- Forms the inside of the bend where a linear guide's balls turn back at the end of the runner.
- Datum: the bend's axis, which lies in the runner's flat end face.
- Steel balls of 6.35 mm go round half a circle with their centres on a 6 mm radius, from the loaded track to a return bore of 6.8 mm.
- A plastic end cap, 11.5 mm thick, forms the outside of the bend. Its seat for this part will be cut to suit.
- The runner's face closes the flat side and keeps the part in.
- Balls push it lightly but roll past for the slide's whole life, in grease, at 5 to 40 °C.
- Four per slide, 2,400 a year.

The balls need a smooth inner wall that continues the return bore without a step. I make a half spool with a groove of the same 6.8 mm section, centred on the 6 mm radius. That leaves a core of 2.6 mm radius and about 0.2 mm of play to the ball.

The spool is 4.3 mm in radius and 9 mm long, so a rim remains on both sides of the groove to sit in the cap. Its ends lean in by 3°. That frees it from the mould and lets it wedge into a matching seat as it is pushed home.

It is the same from both ends, so it can't be fitted the wrong way round. Acetal slides well on steel and stands grease. At 2,400 a year, such a small grooved piece is moulded rather than cut.

CAD program (CadQuery, mm):

```python
"""Return guide. Half spool, wedged in the return cap, that forms the inside of a ball turn. Origin on the turn's axis."""

import math
import cadquery as cq

TURN_R, RETURN_D = 6, 6.8
DRAFT = 1
GUIDE_R = 4.3
GUIDE_L = 9


def half_drum(radius, length):
    """Section of a half drum with drafted ends, to be revolved about the sketch's y."""
    lean = radius * math.tan(math.radians(3 * DRAFT))
    return cq.Sketch().polygon(
        [
            (0, -length / 2),
            (radius, lean - length / 2),
            (radius, length / 2 - lean),
            (0, length / 2),
            (0, -length / 2),
        ]
    )


section = half_drum(GUIDE_R, GUIDE_L).push([(TURN_R, 0)]).circle(RETURN_D / 2, mode="s").reset()
guide = cq.Workplane("XY").placeSketch(section).revolve(180, (0, 0, 0), (0, -1, 0))

result = guide
```
